Two side brushes sweep dust in front of a floor robot, each driven by its own worm gearbox, and this is the lower half of that box. Its datum is the brush axis at the motor's height. A motor of 20.1 x 15.1 x 25 lies along -x at y 12.5, its front at x -12.5, with a 6.1 boss at each end. Its shaft carries a worm of 6 diameter, 10 long, centred at x 0, and two terminals stand 3 out of its back, 6.6 to each side of its axis. An acetal gear of 21 diameter, 3 thick, has a shoulder at -2.1 and a shaft that tapers from 7 mm there to 6.77 at -13. There the brush hub begins, a turning cup of 15.4 bore with its rim at -11.7. The robot's base has posts at (13, -11) and (-33, 28), up to -1.5, with 4.2 spigots, and a floor at -9.4 with an 11 mm hole. An upper half closes the box at 0. If the brush jams, 54 mN m acts at a radius of 49. Hair and wet grit lie all round the shaft; 400,000 a year.

What kills such a drive is hair and grit creeping up the shaft, so the outlet shapes this part.

A collar of 10.4 mm passes through the base's hole and ends at -12.6 mm, 0.9 mm inside the hub's cup. Hair has to go up over the cup's rim and down again to reach the shaft. The same collar is the bearing: a bore 10.3 mm long, which narrows from 7.2 mm to 6.98 as the shaft does, so that the play is 0.2 mm all along. A jammed brush pushes with 54 / 49 = 1.1 N at its tips. The worm pushes harder, with 54 / 10 = 5.4 N at the gear's pitch radius of 10, and with about 2 N away from itself. Together that is under 7 N, a mean of 0.1 N/mm² on 7 x 10.3 mm, which such a length takes easily, even with several times as much at its edges.

The case is moulded in PA6, which wears well against the acetal shaft when greased. Its walls are 1.5 mm, and the floor stays 0.15 mm above the base. The motor lies in a cradle with 0.2 mm of room below and beside it and 0.4 mm behind. Crush ribs take it up below and behind, and the front boss in its notch holds the motor sideways.

Two flat ears slip over the spigots and so place the box, and two pegs centre the upper half. All of it opens straight up or down.

The part in CadQuery (millimetres):

```python
"""Brush case."""

import cadquery as cq
from math import atan2, degrees, hypot, radians, tan

CASE_WALL = 1.5
DRAFT = 1
CORE_DRAFT = 0.6  # bores, posts and ribs
PLAY = 0.2  # on the diameter of a moulded bearing
SPIGOT_D = 4.2
CASE_EAR_W = 6.8
PEG_D = 2
LUG_W = 5
MOTOR_D = 20.1
MOTOR_FLATS = 15.1
MOTOR_L = 25
MOTOR_BOSS_D = 6.1
TERMINAL_Y = 6.6
MOTOR_GAP, CRUSH_RIB_D = 0.2, 1.2  # crush ribs take up the gap round a motor
MOTOR_HALF = MOTOR_FLATS / 2 + MOTOR_GAP
MODULE = 0.5
FACE = 3
WORM_PITCH_D = 5
WORM_L = 10
BRUSH_TEETH = 40
MOTOR_X = -12.5
END_PLAY = 0.2
POST_TOP = 13
BRUSH_Z, BRUSH_SHAFT_D, COLLAR_D = 26, 7, 10.4
BRUSH_WORM_Y = (MODULE * BRUSH_TEETH + WORM_PITCH_D) / 2
BRUSH_SCREWS, BRUSH_PEGS = ((13, -11), (-33, 28)), ((-22, -1.6), (2, 20.4))


def rod(at, d, start, end, angle=0):
    """A round post, pin or bore of diameter d at height start, narrowing toward height end."""
    high = abs(end - start)
    base, way = cq.Vector(*at, start), cq.Vector(0, 0, 1 if end > start else -1)
    if angle:
        return cq.Solid.makeCone(d / 2, d / 2 - high * tan(radians(angle)), high, base, way)
    return cq.Solid.makeCylinder(d / 2, high, base, way)


def room(x0, x1, width, depth, grow):
    """A drafted block below the parting plane, larger by grow all round, with corners of that radius."""
    outline = cq.Sketch().rect(x1 - x0 + 2 * grow, width + 2 * grow)
    if grow:
        outline = outline.vertices().fillet(grow).reset()
    return (
        cq.Workplane("XY", origin=((x0 + x1) / 2, BRUSH_WORM_Y, 0))
        .placeSketch(outline)
        .extrude(depth + grow, taper=CORE_DRAFT)
        .mirror("XY")
    )


def ear(at, toward, width):
    """A flat lug that reaches from at into the wall at toward."""
    run = (toward[0] - at[0], toward[1] - at[1])
    return (
        cq.Workplane("XY")
        .pushPoints([((at[0] + toward[0]) / 2, (at[1] + toward[1]) / 2)])
        .slot2D(hypot(*run) + width, width, degrees(atan2(run[1], run[0])))
        .extrude(-CASE_WALL)
    )


def cross_rod(d, x0, x1, y=0, z=0):
    return cq.Workplane("YZ", origin=(x0, y, z)).circle(d / 2).extrude(x1 - x0)


def tip_d(teeth):
    return MODULE * (teeth + 2)


MOTOR_FRONT = MOTOR_X + MOTOR_GAP / 2
MOTOR_BACK = MOTOR_X - MOTOR_L - 2 * MOTOR_GAP


def gear_rooms(grow):
    """The rooms of motor, worm and wheel."""
    motor = room(MOTOR_BACK, MOTOR_FRONT, MOTOR_D + 2 * MOTOR_GAP, MOTOR_HALF, grow)
    worm = room(MOTOR_FRONT + CASE_WALL, WORM_L / 2 + 1.2, WORM_PITCH_D + 3, MOTOR_HALF, grow)
    wheel = rod((0, 0), tip_d(BRUSH_TEETH) + 1.2 + 2 * grow, 0, -MOTOR_HALF - grow, CORE_DRAFT)
    return motor.union(worm).union(wheel)


def motor_notches():
    """For the motor's front boss, and for its rear bearing and terminals."""
    return (
        cross_rod(MOTOR_BOSS_D + 0.1, MOTOR_X - 1, MOTOR_FRONT + CASE_WALL + 0.3, BRUSH_WORM_Y)
        .union(cross_rod(MOTOR_BOSS_D + 0.5, MOTOR_BACK - 2, MOTOR_BACK + 1, BRUSH_WORM_Y))
        .union(cq.Workplane("XY", origin=(MOTOR_BACK - 0.5, BRUSH_WORM_Y, 0)).box(3, 2 * TERMINAL_Y + 2, 3))
    )


def crush_ribs():
    """Two on the motor's flat and two behind its end cap. They just touch a motor of the usual size, and give under a larger one."""
    r, back = CRUSH_RIB_D / 2, MOTOR_X - MOTOR_L
    flat = [cross_rod(CRUSH_RIB_D, back + 7, MOTOR_X - 3, BRUSH_WORM_Y + s * 4, -(MOTOR_FLATS / 2 + r)) for s in (-1, 1)]
    return flat + [rod((back - r, BRUSH_WORM_Y + s * 5), CRUSH_RIB_D, -MOTOR_HALF, -2.5, DRAFT) for s in (-1, 1)]


def case_ears():
    def toward(p):
        if p[0] < MOTOR_X:
            return p[0], BRUSH_WORM_Y
        return (0, BRUSH_WORM_Y) if p[1] > BRUSH_WORM_Y else (p[0] / 2, p[1] / 3)

    return [ear(p, toward(p), w) for points, w in ((BRUSH_SCREWS, CASE_EAR_W), (BRUSH_PEGS, LUG_W)) for p in points]


CASE_FLOOR = -MOTOR_HALF
BRUSH_SHOULDER, COLLAR_END = -FACE / 2 - 0.6, POST_TOP + 0.4 - BRUSH_Z


def make_brush_case():
    seat, under = BRUSH_SHOULDER - END_PLAY, CASE_FLOOR - CASE_WALL
    case = gear_rooms(CASE_WALL)
    for lug in case_ears():
        case = case.union(lug)
    case = case.cut(gear_rooms(0)).cut(motor_notches())
    for rib in crush_ribs():
        case = case.union(rib)
    case = (
        case.union(rod((0, 0), COLLAR_D, CASE_FLOOR, seat, DRAFT))
        .union(rod((0, 0), COLLAR_D, under, COLLAR_END, DRAFT))
        .cut(rod((0, 0), BRUSH_SHAFT_D + PLAY, seat, COLLAR_END, CORE_DRAFT))
    )
    for p in BRUSH_PEGS:
        case = case.union(rod(p, PEG_D, 0, CASE_WALL, 5))
    for p in BRUSH_SCREWS:
        case = case.cut(rod(p, SPIGOT_D + 0.2, 0, -CASE_WALL))
    return case


result = make_brush_case()
```
